The copper arm of a welding gun has a water channel, 6 mm wide and deep, milled into each flank. This part closes one of them for good, against 3 bar, and is soldered on. Take the electrode's axis and the arm's flat sole as datums. Both channels come down 105 mm behind the axis, turn forward with a 14 mm middle radius, and end at the axis. One starts 418 mm above the sole and runs forward at 6.5 mm; the other starts at 388 and runs at 15.5. The flank reaches down to the sole, 16 mm in front of the axis, and 28 mm up over the foot. The strip must not stand over any edge. Two to a gun, 3,000 a year.

The two channels differ by 30 mm at the top and 9 at the foot. One strip wide enough for both saves a second part and can't be mixed up; being flat, it fits either flank.

It follows the channel as an L, 22 mm wide. The lower leg's middle lies at 11 mm, between the two channels, and its lower edge is level with the sole. At least 3.5 mm of land is left for solder on the narrow side there, and 8 mm on both sides of the upright leg. The upper end reaches 429 mm, 8 mm past the longer channel.

It is laser-cut from 1.5 mm copper sheet, which solders well and expands with the arm. Over a 6 mm gap, 3 bar bends it with only about 2 MPa, so it need not be thicker.

The model, in CadQuery:

```python
"""Channel strip, lying flat: x runs back, with the electrode's axis at -80, and y runs up, with the arm's sole at -908."""

import cadquery as cq

ELECTRODE_X = -80
FOOT_SEAT = -871

RETURN_DEPTH = 21.5
INLET_DEPTH = 30.5
CHANNEL_X = 25
STRIP = 1.52
CHANNELS = [(-1, -490, FOOT_SEAT - INLET_DEPTH), (1, -520, FOOT_SEAT - RETURN_DEPTH)]  # flank, y of its two ends


def channel_outline(top, low, width):
    half = width / 2
    bend = 14
    return (
        cq.Workplane("XY")
        .moveTo(CHANNEL_X + half, top)
        .threePointArc((CHANNEL_X, top + half), (CHANNEL_X - half, top))
        .lineTo(CHANNEL_X - half, low + bend)
        .tangentArcPoint((CHANNEL_X - bend, low + half), relative=False)
        .lineTo(ELECTRODE_X, low + half)
        .threePointArc((ELECTRODE_X - half, low), (ELECTRODE_X, low - half))
        .lineTo(CHANNEL_X - bend, low - half)
        .tangentArcPoint((CHANNEL_X + half, low + bend), relative=False)
        .close()
    )


strip = channel_outline(CHANNELS[0][1], (CHANNELS[0][2] + CHANNELS[1][2]) / 2, 22).extrude(STRIP)

result = strip
```
